A height-adjustable handlebar stands on a stainless 304 tube, 30 mm square with 2 mm walls, that slides in a fixed tube with a 31 mm square bore and 1 mm inner corner radii. Its lower end needs a foot that guides it and meets the stops at both ends of travel.

On the common axis an M5 rod rises from below through this foot. A cap nut on the rod, 8 mm across flats, ends the upward travel by meeting the foot's upper face. Downward, the foot lands on a solid steel block.

Design for 300 N on either stop. At full height, a 300 N push on the handlebar also presses the foot sideways against the bore with 1.2 kN. It is moved by hand a few times a day, without grease. One per machine, 40 a year.

The tube alone would have 0.5 mm of slack on each side and nothing for the nut to catch. A flat plate welded across its end cures both.

I laser cut it from 4 mm stainless 304, the tube's own material, so it welds without a coating that would scrape off in the bore. At 30.6 mm square it leaves 0.2 mm each side. The weld runs round the outside, where the plate stands only 0.3 mm proud of the tube, so it is TIG fused without filler and ground flush with the plate's edges: a raised bead would jam in the bore. The 3 mm corner radii stay clear of the bore's corners, so the flat edges do the guiding. Along one edge, 1.2 kN spreads over 4 × 24.6 mm: about 12 MPa.

A 6 mm hole in the middle passes the M5 rod freely but not the 8 mm nut. The nut's chamfer leaves it a round face about 7 mm across, so it has some 10 mm² to bear on, and 300 N is about 30 MPa. 304 yields at about 200.

CAD program (CadQuery, mm):

```python
"""Slide shoe."""

import cadquery as cq

SLIDE_SHOE = 30.6
SLIDE_SHOE_T = 4


def make_slide_shoe():
    return (
        cq.Workplane("XY")
        .rect(SLIDE_SHOE, SLIDE_SHOE)
        .extrude(SLIDE_SHOE_T)
        .edges("|Z")
        .fillet(3)
        .faces(">Z")
        .workplane(origin=(0, 0, SLIDE_SHOE_T))
        .hole(6)
    )


result = make_slide_shoe()
```
